We need the mount that joins a foam gun to its sweep spindle. The gun must come out without tools and go back at the same angle.

Datum: the spindle gear's front face, on its axis; distances run forward. The gear has three M3 threads on a 14 mm radius, 120 degrees apart, and a 9.96 mm spigot 2.5 mm long. A pinion beside it, flush with the datum face, reaches to 24 mm from the axis. A felt ring with a 49.4 mm bore must rub on the mount from 2.5 to 4.5 mm.

The gun's barrel is 44 mm across, its rear end at 3.5 mm and its flange at 20.5 mm. A 2.5 mm pin stands 4 mm out of that flange, 24 mm from the axis and at the same angle as one of the gear's threads. A bought cam lever with an M4 stud is available.

Gun: 0.8 kg. Recoil: 5 N, 50 mm ahead. Sweep torque: 3 N m peak. Foam drifts about. 20 a year.

The mount is a cup with a split collar, closed by the cam lever. It is milled and bored from 6061, then anodised.

The collar is bored 44.04 mm and is 50 mm outside, so its wall is 3 mm and can flex. A 3 mm slit runs between two lugs. A saw cut 1.5 mm wide frees the lugs' side of the collar from the floor; without it the floor would hold the ring open there. The cut starts 5 mm forward, so the felt rubs on an unbroken rim.

The gun's pin enters the slit and sets the angle to within about a degree. At 3 N m it carries 3/0.024 = 125 N, so the clamp need not hold the torque by friction alone.

The floor is 3 mm thick, with a reamed 10 mm hole for the spigot and three countersunk screws. Its seat on the gear is 47 mm across. Outside that the back steps away by 1 mm, clear of the pinion's teeth.

CAD program (build123d, mm):

```python
"""Gun holder. The sweep axis is x, forward is -x, and the spindle gear's front face is at x = -12.5."""

import math
from dataclasses import dataclass, replace
from build123d import *

CUT = Mode.SUBTRACT
LEFT, RIGHT = SIDES = (-1, 1)
AFT = (1, 0, 0)
SUNK = "ISO10642"
TAPPING = "TAPPING"
PITCH = {2: 0.4, 3: 0.5, 4: 0.7, 5: 0.8}
CLEARANCE = {2: 2.4, 2.2: 2.5, 2.9: 3.4, 3: 3.4, 4: 4.5, 5: 5.5}
SINK = 2.24  # countersunk head over thread diameter, ISO 10642


class Via(tuple):
    """A point of an outline that an arc runs through, between its two neighbours."""


@dataclass(frozen=True)
class Bore:
    """A hole from a point on a face. A blind one ends in the drill's point."""
    at: tuple
    along: tuple
    d: float
    depth: float
    blind: bool = False
    ream: bool = False
    sink: float = 0
    tap: float = 0
    pitch: float = 0
    tap_depth: float = 0


def onward(at, along, distance):
    return tuple(a + b * distance for a, b in zip(at, along))


def polar(r, angle, centre=(0, 0)):
    return (centre[0] + r * math.cos(math.radians(angle)), centre[1] + r * math.sin(math.radians(angle)))


def across(side):
    return (0, side, 0)


def threaded(at, along, m, tap_depth, depth=None, pitch=None):
    """A tapped hole: through, unless it is drilled to a depth of its own."""
    pitch = pitch or PITCH[m]
    return Bore(at, along, round(m - pitch, 1), depth or tap_depth, bool(depth), tap=m, pitch=pitch, tap_depth=tap_depth)


@dataclass(frozen=True)
class Screws:
    """Like screws: each head's seat and direction, and the thickness that they clamp."""
    standard: str
    m: float
    length: float
    grip: float
    heads: list

    @property
    def bought(self):
        return f"{self.standard} {'' if self.standard == TAPPING else 'M'}{self.m}x{self.length}"

    def on(self, side):
        return replace(self, heads=[(at, way) for at, way in self.heads if at[1] * side > 0])

    def places(self, deeper=0):
        return [Plane(onward(at, way, deeper), z_dir=-Vector(way)).location for at, way in self.heads]

    def clear(self, depth=None):
        sink = round(SINK * self.m, 2) if self.standard == SUNK else 0
        return [Bore(at, way, CLEARANCE[self.m], depth or self.grip, sink=sink) for at, way in self.heads]

    def wells(self, d, depth):
        return [Bore(onward(at, way, -depth), way, d, depth) for at, way in self.heads]

    def tapped(self, through=None):
        full = math.ceil(2 * (self.length - self.grip + 1.5 * PITCH[self.m])) / 2
        deep = None if through else full + math.ceil(5 * PITCH[self.m]) / 2
        return [threaded(onward(at, way, self.grip), way, self.m, through or full, deep) for at, way in self.heads]

    def pilots(self):
        """Holes in plastic, for the screw's own thread or for a heat-set insert."""
        d = round(0.78 * self.m, 1) if self.standard == TAPPING else self.m + 1
        return [Bore(onward(at, way, self.grip), way, d, max(self.length - self.grip, 4) + 1.5) for at, way in self.heads]


def facing(way, spots):
    return [(at, way) for at in spots]


SPINDLE_GEAR = (-12.5, -6)
HOLDER_R, HOLDER_MOUTH, HOLDER_FLOOR, HOLDER_SLOT = 25, -32.5, -15.5, (-19, -17.5)
HOLDER_SEAT_R, HOLDER_RELIEF = 23.5, 1  # the holder's back is stepped, clear of the sweep pinion's teeth
LUG_HALF = 9
LUG_TOP = 34
DRAW_BOLT = (-26, 29.5)
BARREL_R = 22
HOLDER_SPOTS = (90, 210, 330)
HOLDER_SCREWS = Screws(SUNK, 3, 8, SPINDLE_GEAR[0] - HOLDER_FLOOR, facing(AFT, [(HOLDER_FLOOR, *polar(14, a)) for a in HOLDER_SPOTS]))


def square_to(axis, at):
    """The sketch plane across an axis. Its coordinates are (y, z), (x, z) or (x, y)."""
    return {"X": Plane.YZ.offset(at), "Y": Plane.XZ.offset(-at), "Z": Plane.XY.offset(at)}[axis]


def outline(points):
    """A closed sketch through corners (u, v), rounded corners (u, v, radius) and arcs."""
    count = len(points)
    with BuildSketch(mode=Mode.PRIVATE) as sketch:
        with BuildLine():
            for k, point in enumerate(points):
                after = points[(k + 1) % count]
                if isinstance(point, Via):
                    ThreePointArc(points[k - 1][:2], tuple(point), after[:2])
                elif not isinstance(after, Via):
                    Line(point[:2], after[:2])
        make_face()
        for point in points:
            if len(point) == 3:
                fillet(sketch.vertices().sort_by_distance((*point[:2], 0))[0], point[2])
    return sketch.sketch


def oblong(u0, u1, v0, v1, r=0):
    return [(u, v, r) if r else (u, v) for u, v in ((u0, v0), (u1, v0), (u1, v1), (u0, v1))]


def push(axis, start, end, sketch, mode):
    extrude(square_to(axis, start) * sketch, end - start, dir=getattr(Axis, axis).direction, mode=mode)


def prism(axis, start, end, points, mode=Mode.ADD):
    push(axis, start, end, outline(points), mode)


def rod(axis, start, end, d, *centres, mode=Mode.ADD):
    with BuildSketch(mode=Mode.PRIVATE) as sketch:
        with Locations(*(centres or [(0, 0)])):
            Circle(d / 2)
    push(axis, start, end, sketch.sketch, mode)


def block(xs, ys, zs, mode=Mode.ADD):
    prism("Z", *zs, oblong(*xs, *ys), mode)


def drill(holes):
    cutters = []
    for hole in holes:
        r = hole.d / 2
        mouth = [(r, 0)]
        if hole.sink:
            mouth = [(hole.sink / 2, 0), (r, hole.sink / 2 - r)]
        if hole.tap:
            mouth = [(hole.tap / 2, 0), (hole.tap / 2, hole.tap_depth)] + [(r, hole.tap_depth)] * hole.blind
        end = [(r, hole.depth)] * (hole.blind or not hole.tap) + [(0, hole.depth + hole.blind * 0.6 * r)]
        if hole.blind and hole.ream:  # the drill goes ahead of the reamer
            end[1:] = [(r - 0.1, hole.depth), (r - 0.1, hole.depth + 0.5), (0, hole.depth + 0.5 + 0.6 * (r - 0.1))]
        section = Face(Wire.make_polygon([(u, 0, v) for u, v in [(0, 0), *mouth, *end]]))
        cutters.append(Plane(hole.at, z_dir=hole.along) * Solid.revolve(section, 360, Axis.Z))
    if cutters:
        add(cutters, mode=CUT)


HOLDER_HOLES = HOLDER_SCREWS.clear() + [Bore((HOLDER_FLOOR, 0, 0), AFT, 10, SPINDLE_GEAR[0] - HOLDER_FLOOR, ream=True), Bore((DRAW_BOLT[0], LUG_HALF, DRAW_BOLT[1]), across(LEFT), CLEARANCE[4], 2 * LUG_HALF)]
SLIT, SLOT_FROM = 3, 8  # the collar is slit between its lugs, and cut free of its floor above this height
drilled = True

with BuildPart() as holder:
    rod("X", HOLDER_SLOT[0], SPINDLE_GEAR[0] - HOLDER_RELIEF, 2 * HOLDER_R)
    rod("X", HOLDER_FLOOR, SPINDLE_GEAR[0], 2 * HOLDER_SEAT_R)
    if drilled:
        block(HOLDER_SLOT, (-30, 30), (SLOT_FROM, LUG_TOP), CUT)
    with BuildSketch(square_to("X", HOLDER_MOUTH)) as collar:
        Circle(HOLDER_R)
        add(outline(oblong(-LUG_HALF, LUG_HALF, 0, LUG_TOP, 1)))
        fillet(collar.vertices().filter_by_position(Axis.Y, 1, HOLDER_R), 3.2)
    extrude(amount=HOLDER_SLOT[0] - HOLDER_MOUTH)
    rod("X", HOLDER_MOUTH, HOLDER_FLOOR, 2 * BARREL_R + 0.04, mode=CUT)
    if drilled:
        block((HOLDER_MOUTH, HOLDER_SLOT[0]), (-SLIT / 2, SLIT / 2), (0, LUG_TOP), CUT)
        drill(HOLDER_HOLES)

result = holder.part
```
